In the rear cover of an electric cylinder, two bearings hold a driven screw. This part clamps their outer rings and closes the cover round the turning shaft. Distances run outwards from the outer ring's end face.
- Outer ring: 35 mm across, 30.6 mm inside at that face.
- Cover, aluminium: thread M40x1, full from 1 to 11 mm. A motor adapter begins at 11, so nothing may pass that plane.
- On the shaft a nut turns, 25 mm across, up to 7 mm. The shaft is 15 mm across up to 8.5, then 12 mm.
- The shaft pushes outwards with 5,000 N through the bearings.
- No gap may admit a 1 mm wire.
- It is tightened from outside with the shaft in place; indoors, 1,500 a year.

One turned ring can do both jobs, clamp and cover. It is free-cutting steel 11SMnPb30, zinc plated, with the M40x1 thread along its full 11 mm, so it ends flush with the cover. About 9.3 mm of thread engages, and 5,000 / (π × 39 × 9.3 / 2) gives roughly 9 MPa of shear, which the aluminium takes easily.

Inside, a 27 mm bore runs 9.5 mm deep and leaves 1 mm all round the turning nut. Its face still covers the bearing's outer ring. The last 1.5 mm closes to a 12.5 mm hole, so only 0.25 mm is open round the 12 mm shaft, and that web stays 1 mm clear of the shaft's step.

For tightening there are four 3 mm holes, 4 deep, on a 33 mm circle. A pin spanner reaches them past the shaft, and they fall about midway between bore and thread.

CAD program (build123d, mm):

```python
"""Ring nut."""

from build123d import *

EDGE = 0.5
THREAD_EDGE = 0.7  # chamfer of a thread, in pitches
FINE = 1
REAR_L = 34
MOTOR_SPIGOT_L = 9
BEARING_Z = 10
BEARING_W = 11
RING_THREAD, RING_BORE, RING_WEB = 40, 27, 1.5  # ring nut on the outer rings
PIN_D, PIN_L, PIN_CIRCLE, PINS = 3, 4, 33, 4
RING_Z, MOTOR_Z = BEARING_Z + 2 * BEARING_W, REAR_L + MOTOR_SPIGOT_L
RING_L = MOTOR_Z - RING_Z
STUB_D = 12


def land(d, start, end, chamfer=0):
    """One diameter of a profile, chamfered at its start: positive on a shaft, negative in a bore."""
    lead = [(d - 2 * chamfer, start)] if chamfer else []
    return [*lead, (d, start + abs(chamfer) * (1 if end > start else -1)), (d, end)]


def turn(profile, mode=Mode.ADD):
    """Revolves a profile, closed to the axis, into the part being built."""
    with BuildSketch(Plane.XZ, mode=Mode.PRIVATE) as half:
        Polygon(*[(d / 2, z) for d, z in dict.fromkeys([(0, profile[0][1]), *profile, (0, profile[-1][1])])], align=None)
    revolve(half.sketch, Axis.Z, mode=mode)


with BuildPart() as nut:
    turn(land(RING_THREAD, 0, RING_L))
    chamfer(nut.edges().filter_by(GeomType.CIRCLE), THREAD_EDGE * FINE)
    turn(land(RING_BORE, 0, RING_L - RING_WEB) + land(STUB_D + EDGE, RING_L - RING_WEB, RING_L), Mode.SUBTRACT)
    with Locations((0, 0, RING_L)), PolarLocations(PIN_CIRCLE / 2, PINS):
        Hole(PIN_D / 2, PIN_L)  # for a pin spanner

result = nut.part
```
